- Lower half of a clamp that holds a drone's spray lance on a crossbar.
- Lance: stainless tube, 14.29 mm in diameter, level, square to the bar.
- Crossbar: aluminium tube, 19.05 mm square with a 1.5 wall. Its top is 9.95 mm below the lance's axis. It can be drilled to suit, and screws can be reached from below through it.
- An upper half closes over the lance from above, and must come off without loosening this half from the bar.
- The jet pushes the lance back along its axis with 34 N, shared by two clamps. It must not slip or turn.
- Constant spray.
- 480 a year.

Only 9.95 mm lies between bar and lance axis, so this is a low block with half a bore in its top. Under the tube 2.8 mm of metal is left.

The top face stops 0.6 mm below the lance's axis. With a like gap above, the two halves close on the tube and not on each other, and friction holds the 34 N.

Two sets of screws have to share the block: one pair from the bar below, one from the upper half. There is no height for them end to end. I put four M4 threads right through, 3.8 mm along the lance and 11.3 across it from the centre. The bar's screws take one diagonal and the upper half's the other, so each pair comes out alone with nearly the full height of thread.

The block is 31.75 mm wide and 15.875 along the lance, inside the bar's width. It is milled from 6061 on a foot that is then faced off, and anodised.

The part in CadQuery (millimetres):

```python
"""Lance saddle."""

from math import cos, radians, sin
import cadquery as cq

RAIL = 38.1
RAIL_Z = 480
RAIL_BOTTOM = RAIL_Z - RAIL / 2
LEG_SPLAY = 19
COLLAR_DOWN = 268
COLLAR_BOLT = 40
CROSSBAR = 19.05
CROSS_Z = RAIL_BOTTOM - COLLAR_DOWN * cos(radians(LEG_SPLAY)) - COLLAR_BOLT * sin(radians(LEG_SPLAY))
LANCE_Z = 214
PIPE_D = 14.287
SADDLE_THICK = 15.875
SADDLE_WIDTH = 31.75
SADDLE_SPLIT = 0.6
SADDLE_BOLT = (3.8, 11.3)  # the saddle's screws stand on one diagonal and the cap's on the other

SADDLE_HEIGHT = LANCE_Z - CROSS_Z - CROSSBAR / 2


def half_clamp(z0, z1):
    """z = 0 is the lance's axis."""
    pipe = cq.Workplane("YZ").circle(PIPE_D / 2).extrude(SADDLE_THICK, both=True)
    return (
        cq.Workplane("XY", origin=(0, 0, z0))
        .box(SADDLE_THICK, SADDLE_WIDTH, z1 - z0, centered=(True, True, False))
        .edges("|X")
        .fillet(1)
        # threads stand at their major diameter
        .faces(">Z")
        .workplane(origin=(0, 0, 0))
        .rarray(2 * SADDLE_BOLT[0], 2 * SADDLE_BOLT[1], 2, 2)
        .hole(4)
        .cut(pipe)
    )


result = half_clamp(-SADDLE_HEIGHT, -SADDLE_SPLIT)
```
